- Rear upright on the right of a balance's glass draught shield. It carries roof and top rail, and frames the rear pane.
- Datum: x from the shield's centre line, y rearward from its front, z up from its floor.
- Floor at z 0 and roof at z 245.5: each has two ribs, 2.5 mm high, that locate the post from inside. They span x 77.7 to 88.3 and y 200 to 222.
- Two M4 tie rods run from floor to rail at x 82.5, y 194 and 228, and clamp the stack.
- Rear pane: 3 mm glass, y 175.2 to 178.2, side edge at x 75. It rests against the post from behind. A nylon M4 screw at y 182.5, z 8, with an 8 mm head, keeps its foot from moving back.
- A side door slides past at x 91.
- Load: 3 N fore or aft at the top, from a door.
- Wiped with water or 70% ethanol.
- 8,000 a year.

Everything this post needs, apart from one screw hole, runs straight from floor to roof, so I extrude it in 6063-T6 and saw it to 245.5 mm. The sawn length sets the height of the rail above the floor.

The section is a hollow box with 2 mm walls, 73 mm deep. The door's 3 N at the top bends it with 3 x 245.5 = 737 N·mm. Its two long walls alone have a modulus of 2 x 2 x 73² / 6 = 3,550 mm³, so the stress is 0.2 MPa.

Two round ports of 4.4 mm bore guide the tie rods. Between them the hollow stays free for the locating ribs, with 0.2 mm of play sideways. A lip 3 mm thick reaches to x 72 and overlaps the pane's edge by 3 mm.

Behind the pane the wall is thickened to 4.5 mm for the nylon screw. That gives six turns of M4 thread, where the plain wall would give fewer than three. The outer face at x 90.5 clears the door by 0.5 mm.

The part in build123d (millimetres):

```python
"""Right post."""

from build123d import *

wall = 2.5
deck_z = 89.5
deck_x = 90.5
glass = 3
rail_z = 337.5
post_y, post_end, post_in, post_lip, post_wall = 172, 245, 75.5, 72, 2
post_top = rail_z - wall
rod_x = 82.5
rod_y = (194, 228)
back_y = post_y + 3.2
keeper_at, keeper_pad = (back_y + glass + 4.3, 97.5), 4.5  # nylon screw behind the rear pane


def outline(corners, plane=Plane.XY):
    """A face through corners (u, v) or (u, v, radius)."""
    with BuildSketch(plane) as sketch:
        Polygon(*[c[:2] for c in corners], align=None)
        for u, v, radius in (c for c in corners if len(c) == 3):
            fillet(sketch.vertices().sort_by_distance((u, v))[0], radius)
    face = sketch.sketch.face()
    return face if face.normal_at().dot(plane.z_dir) > 0 else -face


def post_section(side):
    """The post's extruded section, with a lip for the rear pane; hollow, with two ports for the tie rods."""
    with BuildSketch() as section:
        add(outline([(post_lip, post_y, 0.5), (deck_x, post_y, 0.5), (deck_x, post_end, 2), (83, post_end, 2), (post_in, 234, 4),
                     (post_in, back_y - 0.2), (post_lip, back_y - 0.2, 0.5)]))
        with BuildSketch(mode=Mode.SUBTRACT):
            add(outline([(post_in + post_wall, post_y + post_wall, 1), (deck_x - post_wall, post_y + post_wall, 1),
                         (deck_x - post_wall, post_end - post_wall, 1), (84.1, post_end - post_wall, 1), (post_in + post_wall, 233.4, 2)]))
            with Locations(*[(rod_x, y) for y in rod_y]):
                Circle(3.8, mode=Mode.SUBTRACT)
                Rectangle(7, post_wall, align=(Align.MIN, Align.CENTER), mode=Mode.SUBTRACT)
                Circle(2.2)
            with Locations((post_in, keeper_at[0])):
                RectangleRounded(2 * keeper_pad, 8, 1, mode=Mode.SUBTRACT)
    return section.sketch if side > 0 else section.sketch.mirror(Plane.YZ)


side = 1

with BuildPart() as post:
    extrude(post_section(side), post_top - deck_z, dir=(0, 0, 1))
    with Locations(Plane((side * post_in, keeper_at[0], keeper_at[1] - deck_z), z_dir=(-side, 0, 0))):
        Hole(2, keeper_pad)  # M4

result = post.part
```
